A welding positioner's hollow spindle is driven at up to 5 rpm and 26 N m through this gear. Its pinion has 18 teeth of module 2 at 20 degrees, is 15 mm wide and runs 80 mm from the spindle's axis. The gear sits on a 79.97 mm diameter against the rear face of the spindle's flange, which has four 6.6 mm holes on a 95 mm circle, and a fixed bearing ring lies 15 mm behind that face; a guard of 68.5 mm inner radius surrounds it, it is greased by hand, and 600 are needed a year.

Centres of 80 mm with an 18-tooth pinion leave 62 teeth. The outside diameter is then 128 mm, with 4.5 mm to the guard. Of the 15 mm between flange and bearing ring the gear takes 14, so it runs 1 mm clear of the fixed ring.

26 N m at 62 mm radius is 419 N on the teeth. Over 14 mm of width that bends them at about 36 MPa, which is little. The flanks decide on hardening: against the pinion's 36 mm pitch diameter they press at about 490 MPa, and unhardened C45 endures some 550 MPa, so it needs no hardening here, though with little to spare.

The 80 mm bore and one face are turned in one chucking, and the teeth are hobbed from those surfaces so that they run true to the spindle. The tooth gaps are 0.08 mm wider than nominal for backlash.

Four M6 threads go right through, in line with the flange's holes. They leave 4.5 mm of steel to the bore and 9 mm to the tooth roots, and no nuts are needed in the narrow gap behind.

The model, in CadQuery:

```python
"""Spindle gear."""

from math import acos, cos, degrees, pi, radians, sin, tan

import cadquery as cq


def polar(r, angle, centre=(0, 0)):
    return (centre[0] + r * cos(radians(angle)), centre[1] + r * sin(radians(angle)))


def ring_of(pcd, count, start=0):
    return [polar(pcd / 2, start + 360 * k / count) for k in range(count)]


PLATE_PCD = 95
GEAR_SCREWS = ring_of(PLATE_PCD, 4, 45)
GEAR_SEAT = 80
MODULE = 2
PRESSURE_ANGLE = 20
GEAR_TEETH = 62
BACKLASH = 0.08
GEAR_W = 14


def tooth_gap(teeth, pitch_d, backlash):
    """The space between two involute teeth, about the x axis."""
    pitch_r, alpha = pitch_d / 2, radians(PRESSURE_ANGLE)
    base, root, over = pitch_r * cos(alpha), pitch_r - 1.25 * MODULE, pitch_r + 1.2 * MODULE
    involute = lambda r: tan(a := acos(min(base / r, 1))) - a
    half = lambda r: degrees(pi / teeth / 2 + backlash / pitch_d + involute(r) - involute(pitch_r))
    foot = max(base, root + 0.5)
    radii = [foot + (over - foot) * k / 5 for k in range(6)]
    floor = half(foot) - degrees(0.4 / root)
    return (
        cq.Workplane("XY")
        .moveTo(*polar(root, -floor))
        .lineTo(*polar(root + 0.4, -half(foot)))
        .lineTo(*polar(foot, -half(foot)))
        .spline([polar(r, -half(r)) for r in radii[1:]], includeCurrent=True)
        .lineTo(*polar(over, half(over)))
        .spline([polar(r, half(r)) for r in radii[-2::-1]], includeCurrent=True)
        .lineTo(*polar(root + 0.4, half(foot)))
        .lineTo(*polar(root, floor))
        .close()
    )


def spur_teeth(teeth, width):
    gap = tooth_gap(teeth, teeth * MODULE, BACKLASH).extrude(width).val()
    return (
        cq.Workplane("XY")
        .polarArray(0, 180 / teeth, 360, teeth)
        .eachpoint(lambda loc: gap.moved(loc))
    )


result = (
    cq.Workplane("XY")
    .circle((GEAR_TEETH + 2) * MODULE / 2)
    .circle(GEAR_SEAT / 2)
    .extrude(GEAR_W)
    .edges("%CIRCLE")
    .chamfer(0.6)
    .cut(spur_teeth(GEAR_TEETH, GEAR_W))
    .cut(cq.Workplane("XY").pushPoints(GEAR_SCREWS).circle(6 / 2).extrude(GEAR_W))
)
```
